- Left half of a machine cabinet's roof. Datum: the cabinet's left outer face, rear face and top.
- It reaches from the rear face to 660, and from the left face to a joint with the right half at 472. The halves must not touch.
- Under the joint a hat-shaped stiffener, 90 wide, is welded to both halves.
- Side and rear panels end 14 below the top and lift off; leave a 3 mm seam over them.
- Two round bosses for hidden screws are welded underneath, 33 from the left, at 130 and 545.
- Two feet of a 15 kg monitor stand on it, 328 from the left, at 235 and 465: 75 N together.
- Hands touch every edge. Indoors, wiped down. 100 a year.

This is a visible panel with a modest load, so 1.5 mm DC01 sheet, laser-cut, folded and powder-coated, will do. It needs no holes, since the screws come from below into the welded bosses.

The sheet is 660 x 471.75 mm. The last 0.25 mm is this half's share of a 0.5 mm gap at the joint.

Three edges are folded down by 11 mm: left, rear and front. With panels ending 14 mm below the top, that leaves the 3 mm seam. The folds also stiffen the outer edges. The joint edge stays flat: it lies over the hollow of the hat, whose brim is welded on about 33 mm from it and carries it. The monitor's feet stand 144 mm from that joint, between the stiffener and the left fold.

The folds meet at the corners over a small relief. The long cut edges are chamfered 0.3 mm, for hands and so that the powder holds there.

The part in CadQuery (millimetres):

```python
"""Left top cover, drawn upside down.

The origin is the middle of its outer face; x runs from the cabinet's rear to its front, y to its left, z down.
"""

import math
import cadquery as cq

HALF = 430
TOP = 1200
WALL = 660
EAVES = 1186
SHEET = 1.5
SEAM = 3
CORNER_GAP = 0.2
EDGE_BREAK = 0.3  # on the cut edges that hands meet
TOP_JOINT, TOP_JOINT_GAP = 42, 0.5  # the top cover's two sheets meet over its stiffener

wide = TOP_JOINT - TOP_JOINT_GAP / 2 + HALF
flange = TOP - EAVES - SEAM
bend = 2 * SHEET
x_end, y_end = WALL / 2, wide / 2
x_flat, y_flat = x_end - bend, y_end - bend
reach = SHEET - CORNER_GAP  # flanges run on past their bends, over the corner relief


def folded(workplane, end):
    """The section of a bend and its flange, whose outside is at end."""
    flat, inside, diagonal = end - bend, bend - SHEET, math.sqrt(0.5)
    return (
        workplane.moveTo(flat, 0)
        .threePointArc((flat + bend * diagonal, bend - bend * diagonal), (end, bend))
        .lineTo(end, flange)
        .lineTo(end - SHEET, flange)
        .lineTo(end - SHEET, bend)
        .threePointArc((flat + inside * diagonal, bend - inside * diagonal), (flat, SHEET))
        .close()
    )


# A sheet on z = 0 with flanges folded up at its -x, +x and +y edges
sheet = cq.Workplane("XY", origin=(-x_flat, -y_end, 0)).box(
    2 * x_flat, y_end + y_flat, SHEET, centered=False
)

side = folded(cq.Workplane("XZ", origin=(0, y_flat, 0)), x_end).extrude(y_end + y_flat)
side = side.union(
    cq.Workplane("XY", origin=(x_end - SHEET, -y_end, bend)).box(
        SHEET, y_end + y_flat + reach, flange - bend, centered=False
    )
)

back = folded(cq.Workplane("YZ", origin=(-x_flat, 0, 0)), y_end).extrude(2 * x_flat)
back = back.union(
    cq.Workplane("XY", origin=(-x_flat - reach, y_end - SHEET, bend)).box(
        2 * (x_flat + reach), SHEET, flange - bend, centered=False
    )
)

cover = sheet.union(side).union(side.mirror("YZ")).union(back)

# Chamfers the sheet's cut outline on both faces
result = (
    cover.edges("|Z or >Z or <Y")
    .filter(lambda edge: edge.Length() > 4 * SHEET)
    .chamfer(EDGE_BREAK)
)
```
